The chest and neck shell of a waitress-shaped restaurant robot covers a steel frame and carries little but the head and the push of hands; it is wiped daily, and 600 are needed a year. Measured up from its underside and out from the column's axis, it is lowered over a post 158 mm wide that reaches 28 ahead and 20 behind, and stands on a waist about 212 × 158, centred by four 18 mm collars at ±48 across and ±50 fore and aft; the head sits at 380 on a 30 mm bush and four M4 screws, 42 × 42. An arm with an oval end 104 deep enters each side from 134 to 296 up, and the back takes a 190 × 124 screen (body 158 × 98, M4 screws 174 × 108) centred 192 up and 66 behind, two M4 stays at ±87.5, 210 up, and a 22 mm stop button 36 up.

A closed, smooth figure with little load, at 600 a year, suits rotational moulding in PA6: the mould is cheap beside an injection tool and leaves no joint to fill. It splits into front and back halves. The wall is 4 mm.

The shell is moulded closed, then routed. The floor opening, 166 × 68, passes the post with 4 mm each side. Four 18.5 mm holes drop over the collars.

Mouldings of this kind vary by about 1 %, or 1.6 mm on the arm's height. The armholes therefore have 0.2 mm of room above the arm, 0.8 beside it and 1.8 below, so the error goes to the armpit, where the adhesive fills it.

The screen lies in a flat recess, 2 mm larger all round, whose sides slope 40 degrees so the rear mould half draws off. The stay holes are countersunk because the bezel covers them. A spot face gives the stop button a flat seat on the curved back.

The part in CadQuery (millimetres):

```python
"""Torso, drawn where it stands on the robot: Z is up from the ground, with the underside at 930; front is -Y, and the column's axis is at x = 0, y = 4."""

import math
import cadquery as cq

WALL = 4
MELT = 1.3
MID_Y = 4  # the line of column, shoulders and neck
RING = 40  # points round a section
WAIST_Z = 930
NECK_Z = 1310
TORSO_ROWS = [(915, 109, -78, 86, 2.5, 2.5), (955, 105, -73, 82, 2.5, 2.7), (1000, 122, -94, 82, 2.5, 3), (1045, 137, -120, 84, 2.5, 3.3),
              (1085, 143, -133, 85, 2.5, 3.5),
              (1130, 147, -120, 85, 2.6, 3.6), (1180, 151, -88, 80, 3, 3.7), (1212, 152, -66, 72, 3.2, 3.5), (1232, 146, -55, 63, 3, 3),
              (1241, 116, -51, 60, 2.4, 2.4),
              (1250, 74, -50, 58, 2.1, 2.1), (1268, 52, -48, 56, 2, 2), (1325, 49, -45, 53, 2, 2)]
SHOULDER_ROWS = [(112, 1071, 112, 1219, 45), (130, 1064, 134, 1226, 52), (138, 1064, 152, 1226, 52), (142, 1063, 180, 1219, 53), (145, 1060, 202, 1198, 54),
                 (146, 1055, 211, 1160, 54), (146, 1048, 213, 1105, 51), (146, 1020, 213, 1030, 46), (146, 975, 212, 975, 42)]
ARM_X = 179
ARM_FULL = 2.3
SPIGOT_X = 126
ARMHOLE_GAP = (0.2, 0.8, 1.8)  # above, beside and under the spigot: over 1 % of moulding spread goes to the armpit, filled with adhesive
RECESS_DRAFT = 40
SCREEN_Z, SCREEN_Y, SCREEN, SCREEN_OPENING, SCREEN_PITCH = 1122, 70, (190, 124), (160, 100), (174, 108)
STOP_Z = 966
BUTTON_THREAD = 22
SPOT_DEPTH = 0.6
WAIST_OPENING, WAIST_CORNER, WAIST_PITCH = (166, 68), 14, (96, 100)
WAIST_COLLAR = (18, 7)
PILOT_PLAY = 0.5
NECK_HOLE = 30
NECK_PITCH = (42, 42)
CLEAR = {3: 3.4, 4: 4.5, 5: 5.5, 6: 6.6, 8: 8.5}
INSERT_HOLE = {3: 4, 4: 5}
SUNK_HEAD = 9
SHOULDER_Z = 1140
STAY_SCREW_X = 87.5


def smooth(rows, step):
    """Rows at even steps, on curves that pass through the given ones and never overshoot them."""
    gaps = [max(abs(v - u) for u, v in zip(a, b)) for a, b in zip(rows, rows[1:])]
    rates = [[(v - u) / h for u, v in zip(a, b)] for a, b, h in zip(rows, rows[1:], gaps)]
    slopes = [rates[0], *([2 * p * q / (p + q) if p * q > 0 else 0 for p, q in zip(a, b)] for a, b in zip(rates, rates[1:])), rates[-1]]
    marks = [0]
    for gap in gaps:
        marks.append(marks[-1] + gap)
    count = round(marks[-1] / step)
    out = []
    for s in (marks[-1] * i / count for i in range(count + 1)):
        k = min(sum(s >= m for m in marks[1:]), len(gaps) - 1)
        t, h = (s - marks[k]) / gaps[k], gaps[k]
        out.append([(1 + 2 * t) * (1 - t) ** 2 * a + t * (1 - t) ** 2 * h * p + t * t * (3 - 2 * t) * b + t * t * (t - 1) * h * q
                    for a, b, p, q in zip(rows[k], rows[k + 1], slopes[k], slopes[k + 1])])
    return out


def row_at(rows, z):
    return min(smooth(rows, 0.25), key=lambda row: abs(row[0] - z))


def oval(centre, side, ahead, behind, n_ahead, n_behind):
    """A section's points, from the back round; n is 2 for an ellipse and more for a fuller shape."""
    points = []
    for k in range(RING):
        c, s = math.sin(2 * math.pi * k / RING), -math.cos(2 * math.pi * k / RING)
        n = n_ahead if s > 0 else n_behind
        r = (abs(c) ** n + abs(s) ** n) ** (-1 / n)
        points.append(centre + side * (r * c) + (ahead if s > 0 else behind) * (r * abs(s)))
    return points


def trunk_rings(rows, step):
    return [oval(cq.Vector(0, MID_Y, z), cq.Vector(half, 0, 0), cq.Vector(0, front - MID_Y, 0), cq.Vector(0, back - MID_Y, 0), n[0], n[-1])
            for z, half, front, back, *n in smooth(rows, step)]


def inset_rings(rings, inset):
    """The same sections, moved in square to the surface; the two end ones stay flat."""
    out = []
    for i, ring in enumerate(rings):
        before, after = rings[max(i - 1, 0)], rings[min(i + 1, len(rings) - 1)]
        normals = [(ring[(k + 1) % RING] - ring[k - 1]).cross(after[k] - before[k]).normalized() for k in range(RING)]
        way = math.copysign(inset, normals[0].dot(ring[RING // 2] - ring[0]))
        moved = [p + n * way for p, n in zip(ring, normals)]
        if i in (0, len(rings) - 1):
            axis = (ring[1] - ring[0]).cross(ring[RING // 3] - ring[0]).normalized()
            level = sum(p.dot(axis) for p in moved) / RING
            moved = [p + axis * (level - p.dot(axis)) for p in moved]
        out.append(moved)
    return out


def skin(rings, inset):
    """One smooth solid lofted through the sections."""
    rings = inset_rings(rings, inset) if inset else rings
    side = cq.Face.makeSplineApprox([r + r[:1] for r in rings], tol=0.08, minDeg=3, maxDeg=3)
    ends = [cq.Face.makeFromWires(cq.Wire.assembleEdges([e])) for e in side.Edges() if e.IsClosed()]
    return cq.Solid.makeSolid(cq.Shell.makeShell([side, *ends]))


def melt_corner(end):
    """The bevel that the melt leaves where a flat end meets the wall, inside."""
    edge, out = end.outerWire(), end.normalAt()
    rim = [(edge.positionAt(t), edge.tangentAt(t).cross(out)) for t in ((k / RING + 0.37) % 1 for k in range(RING))]
    way = math.copysign(1, rim[0][1].dot(end.Center() - rim[0][0]))
    wires = [cq.Wire.assembleEdges([cq.Edge.makeSpline([p + n * (way * (MELT - depth)) - out * depth for p, n in rim], periodic=True)])
             for depth in (-2, 8)]
    return (
        cq.Workplane("XY", origin=(end.Center() - out * 3).toTuple())
        .box(2 * ARM_X, 2 * ARM_X, 8)
        .cut(cq.Solid.makeLoft(wires, True))
    )


def rounded(width, height, corner):
    return cq.Sketch().rect(width, height).vertices().fillet(corner).reset()


def recess(floor, size, corner, inset):
    """A drafted pocket that opens along the floor's normal; inset gives its far side."""
    slope, grow = math.tan(math.radians(RECESS_DRAFT)), inset * math.tan(math.radians(45 - RECESS_DRAFT / 2))
    sections = []
    for height in (0, 30):
        more = grow + height * slope
        section = rounded(size[0] + 2 * more, size[1] + 2 * more, corner + more)
        sections.append(section.moved(cq.Location(cq.Vector(0, 0, height - inset))))
    return cq.Workplane(floor).placeSketch(*sections).loft(ruled=True)


def facing(origin, normal, x_dir=(1, 0, 0)):
    return cq.Plane(origin=origin, xDir=x_dir, normal=normal)


SCREEN_FLOOR = facing((0, SCREEN_Y, SCREEN_Z), (0, 1, 0), (-1, 0, 0))
STOP_SEAT = facing((0, row_at(TORSO_ROWS, STOP_Z)[3] - SPOT_DEPTH, STOP_Z), (0, 1, 0), (-1, 0, 0))
PANEL_PLAY = 0.3
SPOT_MARGIN = 8
STAY_SCREWS = [(-s * STAY_SCREW_X, SHOULDER_Z - SCREEN_Z) for s in (1, -1)]
ARMHOLE_FLOOR, COUNTERSINK = SPIGOT_X - 8, SUNK_HEAD + 0.2


def in_arcs(plane, points):
    """A closed outline through a section's points, as a router cuts it."""
    outline = plane.moveTo(points[0].x, points[0].y)
    for k in range(0, RING, 2):
        middle, end = points[k + 1], points[(k + 2) % RING]
        outline = outline.threePointArc((middle.x, middle.y), (end.x, end.y))
    return outline.close()


def armhole():
    """The shoulder spigot's section with room for the bond line, in y and z."""
    _, low, _, high, depth = SHOULDER_ROWS[1]
    high, ahead, low = high + ARMHOLE_GAP[0], cq.Vector(depth + ARMHOLE_GAP[1], 0, 0), low - ARMHOLE_GAP[2]
    points = oval(cq.Vector(MID_Y, (low + high) / 2, 0), cq.Vector(0, (high - low) / 2, 0), ahead, ahead * -1, ARM_FULL, ARM_FULL)
    return in_arcs(cq.Workplane("YZ", origin=(ARMHOLE_FLOOR, 0, 0)), points).extrude(ARM_X - ARMHOLE_FLOOR)


def torso_body(inset):
    between = cq.Workplane("XY", origin=(0, 0, (WAIST_Z + NECK_Z) / 2)).box(2 * ARM_X, 2 * ARM_X, NECK_Z - WAIST_Z - 2 * inset)
    body = cq.Workplane(obj=skin(trunk_rings(TORSO_ROWS, 9), inset)).intersect(between)
    if inset:
        for end in body.faces("|Z").vals():
            body = body.cut(melt_corner(end))
    return body.cut(recess(SCREEN_FLOOR, (SCREEN[0] + 4, SCREEN[1] + 4), 8, inset))


deep = WALL + 2
waist = cq.Workplane("XY", origin=(0, MID_Y, WAIST_Z + deep))
neck = cq.Workplane("XY", origin=(0, MID_Y, NECK_Z))
screen = cq.Workplane(SCREEN_FLOOR)
stop = cq.Workplane(STOP_SEAT)

arm = armhole()
torso = torso_body(0).cut(torso_body(WALL)).cut(arm).cut(arm.mirror("YZ"))

torso = (
    torso
    .copyWorkplane(waist).placeSketch(rounded(*WAIST_OPENING, WAIST_CORNER)).cutBlind(-2 * deep)
    .copyWorkplane(waist).rarray(*WAIST_PITCH, 2, 2).hole(WAIST_COLLAR[0] + PILOT_PLAY, 2 * deep)
    .copyWorkplane(screen).placeSketch(rounded(*SCREEN_OPENING, 8)).cutBlind(-deep)
    .copyWorkplane(screen).rarray(*SCREEN_PITCH, 2, 2).hole(INSERT_HOLE[4], deep)
    .copyWorkplane(screen).pushPoints(STAY_SCREWS).cskHole(CLEAR[4], COUNTERSINK, 90, deep)
    .copyWorkplane(neck).hole(NECK_HOLE + PILOT_PLAY, deep)
    .copyWorkplane(neck).rarray(*NECK_PITCH, 2, 2).hole(CLEAR[4], deep)
    .copyWorkplane(stop).circle((BUTTON_THREAD + SPOT_MARGIN) / 2).extrude(3, combine="cut")
    .copyWorkplane(stop).hole(BUTTON_THREAD + PANEL_PLAY, deep)
)

result = torso
```
